This base of a turbomolecular pump, 2,000 a year, seals vacuum, sheds a 160 W motor's losses to air, and stands on four M8 screws (124 mm circle), the front one on a pillar through the drive unit that fills the front below 39 mm. Heights from the underside: M45x1.5 oil cup, 0 to 10.5, its O-ring above that in a 42 mm bore; M40x1 retainer, 18 to 25; 36 mm bearing module, 25 to 39; 44 mm steel motor stator, 45 to 69, tight to 80 °C; 127 mm channel plate, on 64, with gas holes at radius 44, 17° and 163°, and a 3 mm pin 56 mm rearward; casing, bore 136 mm, on 61.5, four M5 screws on a 149 mm circle. Two M22x1.5 ports enter at 35 (0° and 180°, 15 mm rearward), G1/8 purge gas at 42 (-120°), bound for the space under the motor, an M5 earth screw at the side, and the motor's M10x1 feedthrough 43 mm forward. Two M3 screws at 39, 56 mm to each side and 15 mm forward, hold the drive unit together with the pillar.

Bearing, motor and casing must share one axis, so their seats are turned in a 6061 blank before the outside, the drive's bay and the cooling slots are milled.

- **Bores.** They open from both ends. Oil cup, retainer and bearing module come out downward, and motor and channel plate go in from above. A 1.5 mm web stops the bearing module.
- **Motor seat.** It is 43.94 mm, 0.06 mm tight. At 80 °C aluminium outgrows steel by 11e-6 x 60 x 44 = 0.03 mm, so half the grip remains.
- **Casing seal.** A 131.4 mm groove leaves 2.3 mm for a 3 mm cord. The M5 screws stand outside it, so their holes need no seals.
- **Gas.** Two 8 mm holes drop from the plate to the ports. Purge gas reaches a gallery under the motor by a gun-drilled 3 mm hole, about 50 mm long.
- **Cooling.** Slots 4 mm wide and 12 mm deep leave 3 mm fins underneath.

The model, in CadQuery:

```python
"""Body."""

import cadquery as cq
from math import cos, radians, sin, tan

SEAM = 61.5
DECK = 71
CASE_D = 159.5
FLATS = 145
EDGE = 0.4
BORE = 136
SLIP = 0.1
CASE_SEAL_D, CASE_SEAL_Z, CASE_SEAL_W = 131.4, 64.5, 4
BOLT_R, BOLT_SEAT, BOLT_SLOT, KEY_SLOT = 74.5, 45, 10.5, 20
BOLT_HOLE = 5.5
EARTH_TAP = 8
TOWER_TAP = 7
MOUNT_R, MOUNT_DEPTH = 62, 12  # three M8 in the body and one in the pillar
PILLAR_STUD = 15
BAY_Z, BAY_Y, BOSS_D, BAY_FILLET = 39, -7, 56, 10  # the room under the body that the drive fills
FIN_SLOT, FIN_DEPTH, FIN_PITCH, CROSS_FINS_Y, REAR_FINS_X = 4, 12, 7, 17, 11
FRONT_HOLE_D, FRONT_HOLE_DEPTH, FRONT_HOLE_Z = 4.5, 4, 49
EARTH_Y, EARTH_Z = -12, 48.5
PORT_Y = 15
PORT_Z = 35
PORT_THREAD = (22, 1.5)
PORT_NECK = 3
PORT_SEAL_D, PORT_LEAD_IN, PORT_TAP, PORT_DEPTH = 23, 0.5, 15, 35
G18, G18_CORE = (9.73, 0.907), 8.8  # ISO 228 G1/8
PURGE_ANGLE, PURGE_Z, PURGE_FACE, TAB_W, TAB_Z = -120, 42.2, 79.2, 17.5, 33.5
TAB_R, PURGE_DEPTH, PURGE_TAP, PURGE_D = 65, 10, 8, 3
CUP_THREAD = (45, 1.5)
CUP_SEAT = 10.5
CUP_SEAL_D = 42
RETAINER_THREAD = (40, 1)
RETAINER_SEAT = 25
RETAINER_H = 7
MODULE_BORE = 36
MODULE_TOP = 39
WEB_BORE, GALLERY_D, GALLERY_Z = 14, 36, 40.5
MOTOR_D = 44
MOTOR_Z = 45
MOTOR_SEAT = MOTOR_D - 0.06  # still 0.03 tight at 80 C
FEED_R, FEED_THREAD, FEED_Z, FEED_SPOT_D = 43, (10, 1), BAY_Z + 0.3, 21
LEAD_SLOT = 14
LEAD_WELL_D = 26
LEAD_FLOOR = 47
PLATE_D = 127
PLATE_Z = 64
DOWEL = (0, 56)
DOWEL_D = 3
DOWEL_DEPTH = 6
TOOTH_R = 44
CHANNEL_START = 125
CHANNEL_TURN = 322
PASSAGE_D = 8
STACK_D = BORE - SLIP
TOWERS = [(-56, -15), (56, -15)]
PILLAR = (0, -MOUNT_R)
TAP_DRILL = {3: 2.5, 5: 4.2, 8: 6.8}
RUN_OUT = 3


def polar(r, angle):
    return r * cos(radians(angle)), r * sin(radians(angle))


def radial(r, angle, z, aside=0):
    """A place on the body's outside whose z points outward and whose y points up."""
    return cq.Location((0, 0, 0), (0, 0, 1), angle) * cq.Location(cq.Plane.named("YZ", (r, aside, z)))


def down(x, y, z):
    """A place for a hole that goes down."""
    return cq.Location((x, y, z))


def up(x, y, z):
    """A place for a hole that goes up."""
    return cq.Location((x, y, z), (1, 0, 0), 180)


PURGE = radial(PURGE_FACE, PURGE_ANGLE, PURGE_Z)
BACKING, BOOSTER = radial(FLATS / 2, 180, PORT_Z, -PORT_Y), radial(FLATS / 2, 0, PORT_Z, PORT_Y)
EARTH, FRONT_HOLE = radial(FLATS / 2, 180, EARTH_Z, -EARTH_Y), radial(FLATS / 2, -90, FRONT_HOLE_Z)
BOLTS = [polar(BOLT_R, a) for a in range(45, 360, 90)]
MOUNTS = [polar(MOUNT_R, a) for a in (0, 90, 180)]
PASSAGES = [polar(TOOTH_R, a) for a in (CHANNEL_START - CHANNEL_TURN, 180 - CHANNEL_START + CHANNEL_TURN)]


def turned(*points):
    """A turned piece, from the diameters and heights of its section."""
    return (
        cq.Workplane("XZ")
        .polyline([(d / 2, z) for d, z in points])
        .close()
        .revolve(360, (0, 0, 0), (0, 1, 0))
    )


def drilled(d, depth, thread=None, tapped=0, point=140):
    """A blind hole down from z = 0, with its thread at the major diameter."""
    mouth = [(d, -tapped), (thread, -tapped), (thread, 0)] if thread else [(d, 0)]
    return turned((0, 0), (0, -depth - d / 2 * tan(radians(90 - point / 2))), (d, -depth), *mouth).val()


def tapped(size, depth, point=140):
    return drilled(TAP_DRILL[size], depth + RUN_OUT, size, depth, point)


def bay(height):
    return (
        cq.Workplane(origin=(0, BAY_Y - CASE_D / 2, 0))
        .rect(2 * CASE_D, CASE_D)
        .extrude(height)
        .cut(cq.Workplane().circle(BOSS_D / 2).extrude(height))
        .edges("|Z")
        .edges(cq.selectors.BoxSelector((-BOSS_D / 2, BAY_Y - 1, 0), (BOSS_D / 2, BAY_Y + 1, height)))
        .fillet(BAY_FILLET)
    )


def body_blank():
    cup, retainer, seal_top = CUP_THREAD[0], RETAINER_THREAD[0], RETAINER_SEAT - RETAINER_H
    return turned(
        (cup, 0), (CASE_D, 0), (CASE_D, SEAM), (STACK_D, SEAM), (STACK_D, CASE_SEAL_Z), (CASE_SEAL_D, CASE_SEAL_Z),
        (CASE_SEAL_D, CASE_SEAL_Z + CASE_SEAL_W), (STACK_D, CASE_SEAL_Z + CASE_SEAL_W),
        (STACK_D, DECK - EDGE), (STACK_D - 2 * EDGE, DECK),
        (PLATE_D + SLIP + 2 * EDGE, DECK), (PLATE_D + SLIP, DECK - EDGE), (PLATE_D + SLIP, PLATE_Z),
        (MOTOR_SEAT + 2 * EDGE, PLATE_Z), (MOTOR_SEAT, PLATE_Z - EDGE), (MOTOR_SEAT, MOTOR_Z),
        (GALLERY_D, MOTOR_Z), (GALLERY_D, GALLERY_Z),
        (WEB_BORE, GALLERY_Z), (WEB_BORE, MODULE_TOP), (MODULE_BORE, MODULE_TOP),
        (MODULE_BORE, RETAINER_SEAT + EDGE), (MODULE_BORE + 2 * EDGE, RETAINER_SEAT),
        (retainer + 0.4, RETAINER_SEAT), (retainer + 0.4, RETAINER_SEAT - 2), (retainer, RETAINER_SEAT - 2),
        (retainer, seal_top), (CUP_SEAL_D, seal_top), (CUP_SEAL_D, CUP_SEAT + 1.5), (CUP_SEAL_D + 0.9, CUP_SEAT),
        (cup + 0.4, CUP_SEAT), (cup + 0.4, CUP_SEAT - 3), (cup, CUP_SEAT - 3),
    )


body = (
    body_blank()
    .intersect(cq.Workplane().box(FLATS, FLATS, DECK, centered=(True, True, False)))
    .cut(cq.Workplane(cq.Plane(PURGE)).box(TAB_W + 4, 2 * SEAM, 2, centered=(True, True, False)))
)
seam = body.faces("|Z").faces(
    cq.selectors.BoxSelector((-CASE_D, -CASE_D, SEAM - 0.1), (CASE_D, CASE_D, SEAM + 0.1))
).val()
body = body.newObject(seam.outerWire().Edges()).chamfer(EDGE)

tab = (
    cq.Workplane()
    .box(20, TAB_W, BAY_Z, centered=(False, True, False))
    .translate((TAB_R, 0, 0))
    .rotate((0, 0, 0), (0, 0, 1), PURGE_ANGLE)
)
body = body.cut(bay(TAB_Z)).cut(bay(BAY_Z).cut(tab))

for width, depth, count in (BOLT_SLOT, BOLT_SEAT, 4), (KEY_SLOT, BAY_Z, 2):  # room for the screw heads and their key
    body = body.cut(
        cq.Workplane()
        .polarArray(BOLT_R + 10, 45, 90, count, fill=False)
        .slot2D(20 + width, width)
        .extrude(depth)
    )

# the cooling slots under the body
rows, out = [CROSS_FINS_Y + k * FIN_PITCH for k in range(4)], FLATS / 2 + FIN_SLOT
side_fins = (
    cq.Workplane()
    .pushPoints([(s * (out + BOSS_D / 2) / 2, y) for y in rows[:2] for s in (-1, 1)])
    .slot2D(out - BOSS_D / 2 + FIN_SLOT, FIN_SLOT)
    .extrude(FIN_DEPTH)
)
cross_fins = cq.Workplane().pushPoints([(0, y) for y in rows[2:]]).rect(2 * out, FIN_SLOT).extrude(FIN_DEPTH)
rear_fins = (
    cq.Workplane()
    .pushPoints([(s * (REAR_FINS_X + k * FIN_PITCH), (out + rows[-1]) / 2) for k in range(4) for s in (-1, 1)])
    .rect(FIN_SLOT, out - rows[-1])
    .extrude(FIN_DEPTH)
)
body = body.cut(side_fins).cut(cross_fins).cut(rear_fins)

# the way of the motor's leads, and room to solder them
leads = (
    cq.Workplane(origin=(0, -FEED_R, LEAD_FLOOR))
    .circle(LEAD_WELL_D / 2)
    .extrude(PLATE_Z - LEAD_FLOOR)
    .center(0, FEED_R / 2)
    .rect(LEAD_SLOT, FEED_R)
    .extrude(PLATE_Z - LEAD_FLOOR)
)
body = (
    body.cut(leads)
    .cut(cq.Workplane(origin=(0, -FEED_R, 0)).circle(FEED_THREAD[0] / 2).extrude(DECK))
    .cut(cq.Workplane(origin=(0, -FEED_R, 0)).circle(FEED_SPOT_D / 2).extrude(FEED_Z))
    .cut(cq.Workplane().pushPoints(BOLTS).circle(BOLT_HOLE / 2).extrude(DECK))
)

for place, hole in [
    *[(port, drilled(20.5, PORT_DEPTH, PORT_THREAD[0], PORT_TAP)) for port in (BACKING, BOOSTER)],
    *[(port, drilled(PORT_SEAL_D, PORT_NECK, point=180)) for port in (BACKING, BOOSTER)],
    *[(port * down(0, 0, 1), drilled(PORT_SEAL_D + 2 * PORT_LEAD_IN, 1, point=90)) for port in (BACKING, BOOSTER)],
    *[(down(*xy, PLATE_Z), drilled(PASSAGE_D, PLATE_Z - PORT_Z)) for xy in PASSAGES],
    (down(*DOWEL, PLATE_Z), drilled(DOWEL_D, DOWEL_DEPTH + 1)),
    (up(*PILLAR, BAY_Z), tapped(8, PILLAR_STUD + 2)),
    *[(up(*xy, 0), tapped(8, MOUNT_DEPTH)) for xy in MOUNTS],
    *[(up(*xy, BAY_Z), tapped(3, TOWER_TAP, 118)) for xy in TOWERS],
    (PURGE, drilled(G18_CORE, PURGE_DEPTH, G18[0], PURGE_TAP, 118)),
    (PURGE, drilled(PURGE_D, PURGE_FACE - WEB_BORE)),
    (EARTH, tapped(5, EARTH_TAP)),
    (FRONT_HOLE, drilled(FRONT_HOLE_D, FRONT_HOLE_DEPTH, point=118)),
]:
    body = body.cut(cq.Workplane(obj=hole.moved(place)))

result = body
```
